The upper end of a vertical lead screw needs its bearing held. Sizes are from the screw's axis, x to the rear, heights from this part's underside. It stands in a channel 28 mm wide, whose floor is at x = 11 and is 4 mm thick. M3 x 10 screws come through that floor at y = ±10.5, height 6.

The bearing is a 686 (6 x 13 x 5), pressed on the screw's end at heights 0 to 5. The screw is located at its other end and grows and shrinks with temperature. A carriage passes in front with a groove 30 mm wide, its bottom at x = -10. At the top of travel the lift runs against two rubber buffers, Ø6, stuck under this part at y = ±10.5, with about 92 N. The lift is built 40 times a year.

The bearing only guides, so its outer ring must slide. The seat is Ø13.01, giving 0.01 mm of play, and 6 mm deep for a 5 mm bearing, which leaves 1 mm for the screw to grow. Above it a 10 mm bore goes through.

The block is milled from 6061 bar, 12 mm high. It is 27.94 mm wide, so the channel centres it with 0.06 mm of play and nothing needs dowelling. The front stops at x = -9, 1 mm short of the carriage, with 1 mm free at each side.

The M3 threads enter from the back, 7 mm deep, and take 6 mm of screw. The 92 N at the buffers is 46 N of shear a screw. It acts 11 mm in front of the channel's floor, which adds about 92 x 11 / 6 / 2 = 84 N of pull a screw, still little for an M3. Beside the seat's lead-in the underside keeps about 7 mm of flat on each side, just enough for a Ø6 buffer.

CAD program (CadQuery, mm):

```python
"""Top block."""

import cadquery as cq

PITCH = {3: 0.5, 4: 0.7, 5: 0.8, 6: 1.0, 8: 1.25}  # ISO 261 coarse
TAP_DRILL = {3: 2.5, 4: 3.3, 5: 4.2, 6: 5.0, 8: 6.8}
PILOT_PITCHES = 2  # a blind tap drill runs so far past its thread
LEAD_IN = 0.5
SLIP = 0.06  # across a block that slides in between two walls
BEARING_PLAY = 0.01
B686_OUTSIDE = 13
STAGE_FLOOR = 11
STAGE_CHANNEL = 28
SUPPORT_W = STAGE_CHANNEL - SLIP
SUPPORT_SCREW_Y = 10.5
TOP_BLOCK_H, TOP_BLOCK_FRONT, TOP_SEAT_H, TOP_BLOCK_BORE = 12, -9, 6, 10
TOP_SEAT_D = B686_OUTSIDE + BEARING_PLAY  # the outer ring floats
TOP_BLOCK_SCREWS = [(y, TOP_BLOCK_H / 2) for y in (-SUPPORT_SCREW_Y, SUPPORT_SCREW_Y)]


def tap(body, plane, points, size, depth):
    """Cuts blind tapped holes, each with its tap drill running on past the thread."""
    mouths = body.copyWorkplane(plane).pushPoints(points)
    body = mouths.hole(size, depth)
    mouths = body.copyWorkplane(plane).pushPoints(points)
    return mouths.hole(TAP_DRILL[size], depth + PILOT_PITCHES * PITCH[size])


body = (
    cq.Workplane("XY", origin=(TOP_BLOCK_FRONT, 0, 0))
    .box(STAGE_FLOOR - TOP_BLOCK_FRONT, SUPPORT_W, TOP_BLOCK_H, centered=(False, True, False))
    .cut(cq.Workplane("XY").circle(TOP_BLOCK_BORE / 2).extrude(TOP_BLOCK_H))
    .cut(cq.Workplane("XY").circle(TOP_SEAT_D / 2).extrude(TOP_SEAT_H))
)

# A bore with a lead-in at its mouth.
body = body.faces("<Z").edges("%CIRCLE").chamfer(LEAD_IN)

result = tap(body, cq.Workplane("YZ", origin=(STAGE_FLOOR, 0, 0)), TOP_BLOCK_SCREWS, 3, 7)
```
